The sensor head of a driverless truck is an open-topped box on two posts. This part closes it and carries the navigation lidar, which must stay level and keep its place. x runs rearwards from the truck's front face, y from the centreline.

- Box: outer faces at x 142 and 524, y ±110; walls 2 thick.
- Four pillars with M5 threads, level with the walls' top: x 165 and 460, y ±90.
- Lidar: 0.65 kg, base 84 square, centred at x 250, y 0. Its M5 threads, 12 deep, form a 64 mm square in its underside. Two leads leave the middle of its base.
- Nothing else may rise into the lidar's view.
- The wiring inside is reached from above.
- Dry halls, vibration from floor joints; 200 needed yearly.

Pillars and walls already support the edges, so a flat 3 mm plate of S235 is enough. Between the front and rear pillars the lidar's 6.4 N bends it by about 0.02 mm, far too little to tilt the scan.

The plate is 382 x 220 and ends flush with the walls, with 4 mm corner radii. Four 5.5 mm holes meet the pillars. Low button heads suit them, since they stay below the lidar's window.

The lidar is screwed on from underneath, through four more 5.5 mm holes. M5 x 12 screws then reach 9 mm into its threads. A 50 mm hole in the middle passes the leads with their plugs, and the 84 mm base covers it. Lid and lidar lift off together after four screws. The blank is laser cut, its outline rounded to R0.5, and powder coated.

CAD program (CadQuery, mm):

```python
"""Head lid."""

import cadquery as cq

EDGE_BREAK = 0.5  # cut edges that a hand meets are ground and brushed to this radius before coating; small pieces are tumbled
HEAD_FRONT, HEAD_REAR, HEAD_Y = 142, 524, 110
LID_T = 3
PILLARS = [(x, y) for x in (165, 460) for y in (-90, 90)]
LIDAR_X, LIDAR_PITCH = 250, 64
CLEAR = {3: 3.4, 4: 4.5, 5: 5.5, 6: 6.6, 8: 9, 10: 11, 12: 13.5, 16: 17.5}  # ISO 273, medium

lid = (
    cq.Workplane("XY")
    .center((HEAD_FRONT + HEAD_REAR) / 2, 0)
    .rect(HEAD_REAR - HEAD_FRONT, 2 * HEAD_Y)
    .extrude(LID_T)
    .edges("|Z")
    .fillet(4)
    .faces("|Z")
    .edges()
    .fillet(EDGE_BREAK)
)

lid = (
    lid.faces(">Z")
    .workplane(origin=(0, 0, LID_T))
    .pushPoints(PILLARS)
    .hole(CLEAR[5])
    .center(LIDAR_X, 0)
    .rarray(LIDAR_PITCH, LIDAR_PITCH, 2, 2)
    .hole(CLEAR[5])
    .pushPoints([(0, 0)])
    .hole(50)
)

result = lid
```
